An air cylinder closes a gripper's jaw, and this part ties the cylinder's end to the jaw plate. The cylinder is 95.5 mm square and passes inward through a 100 × 100 mm window, its end flush with the plate's outer face. It has four M10 threads, 20 mm deep, on a 72 mm square. A notch 26 mm wide, for an air fitting, extends the window upward to 74 mm above the cylinder's axis. Four M6 threads in the jaw plate lie 50 mm to either side of that axis and 60 mm above and below it. The cylinder pulls inward with 2.8 kN at every pick. Build quantity is 1,500 a year.

I put the plate on the outside of the jaw. The cylinder then pulls it against the jaw at every pick, and the small M6 screws carry only the light opening force; on the inside they would carry the whole 2.8 kN.

It is a plain rectangle, 124 wide and 146 high, laser-cut from 15 mm aluminium and drilled. The lower edge is 70 mm from the cylinder's axis, 10 beyond the screws. The upper edge is at 76, because there it also has to cover the notch, which ends at 74.

Bending is slight. The cylinder's screws are only 14 mm inside the window's edge, so half the pull gives 1.4 kN × 14 mm = 20 N m, about 4 MPa across the plate. M10 screws 30 mm long reach 15 mm into the cylinder's threads. The plate is powder-coated.

CAD program (CadQuery, mm):

```python
"""Cylinder plate."""

import cadquery as cq

CLEAR = {6: 6.6, 10: 11}


def grid(xs, ys):
    return tuple((x, y) for x in xs for y in ys)


HEAD_T = 15
CYLINDER_SCREWS = grid((-36, 36), (-36, 36))
CYLINDER_PLATE_SCREWS = grid((-50, 50), (-60, 60))

result = (
    cq.Workplane("XY", origin=(-62, -70, 0))
    .box(62 + 62, 76 + 70, HEAD_T, centered=False)
    .faces(">Z")
    .workplane(origin=(0, 0, HEAD_T))
    # cylinder screws
    .pushPoints(CYLINDER_SCREWS)
    .hole(CLEAR[10])
    # jaw screws
    .faces(">Z")
    .workplane(origin=(0, 0, HEAD_T))
    .pushPoints(CYLINDER_PLATE_SCREWS)
    .hole(CLEAR[6])
)
```
